- A column's cast hub is keyed on a vertical shaft. This part holds the hub down against the shaft's shoulder.
- Datum: top face of the hub, z = 0, on the shaft axis.
- Hub: bore 28 mm, keyway 8 mm wide and reaching 17.3 mm from the axis, top face about 62 mm across.
- Shaft: its end lies at z = -2, with a central M10 thread 20 mm deep.
- An M10 countersunk screw, 25 mm long, draws the part down.
- The robot's arm puts up to 30 N m of tilt on the joint as it reaches out.
- Indoors, oil mist. 300 needed a year.

The screw must pull on the hub and never bottom on the shaft, so the cap is a plain disc that bridges the 2 mm gap. At 38 mm across it reaches 1.2 mm past the keyway's corners and bears on solid metal all round.

It has no spigot; the countersunk screw centres it. The countersink is 5.7 mm deep, so a 7 mm disc keeps a 1.3 mm straight land below it. The screw then has 16 mm of thread in the shaft.

Free-cutting steel stands the pressure under the screw's cone and turns quickly from bar. The upper edge has a 1 mm chamfer.

The part in build123d (millimetres):

```python
"""Hub cap."""

from build123d import *

Z = Vector(0, 0, 1)
STANDING = (Align.CENTER, Align.CENTER, Align.MIN)
CLEARANCE = {3: 3.4, 4: 4.5, 5: 5.5, 6: 6.6, 8: 9, 10: 11}  # ISO 273 medium
HUB_CAP_D, HUB_CAP_THICK = 38, 7


def facing(at, way, across=None):
    """A place whose z points along way."""
    return Plane(Vector(at), x_dir=across, z_dir=way).location


def boss(d, at, way, length, mode=Mode.ADD):
    with Locations(facing(at, way)):
        Cylinder(d / 2, length, align=STANDING, mode=mode)


def bore(d, at, way, depth, lead_in=0):
    """A flat-bottomed or through hole."""
    boss(d, at, way, depth, Mode.SUBTRACT)
    if lead_in:
        with Locations(facing(at, way)):
            Cone(d / 2 + lead_in, d / 2, lead_in, align=STANDING, mode=Mode.SUBTRACT)


def countersunk(size, at, way, through):
    """For ISO 10642."""
    bore(CLEARANCE[size], at, way, through, lead_in=(2.24 * size - CLEARANCE[size]) / 2)


with BuildPart() as cap:
    Cylinder(HUB_CAP_D / 2, HUB_CAP_THICK, align=STANDING)
    chamfer(cap.edges().sort_by(Axis.Z)[-1], 1)
    countersunk(10, (0, 0, HUB_CAP_THICK), -Z, HUB_CAP_THICK)

result = cap.part
```
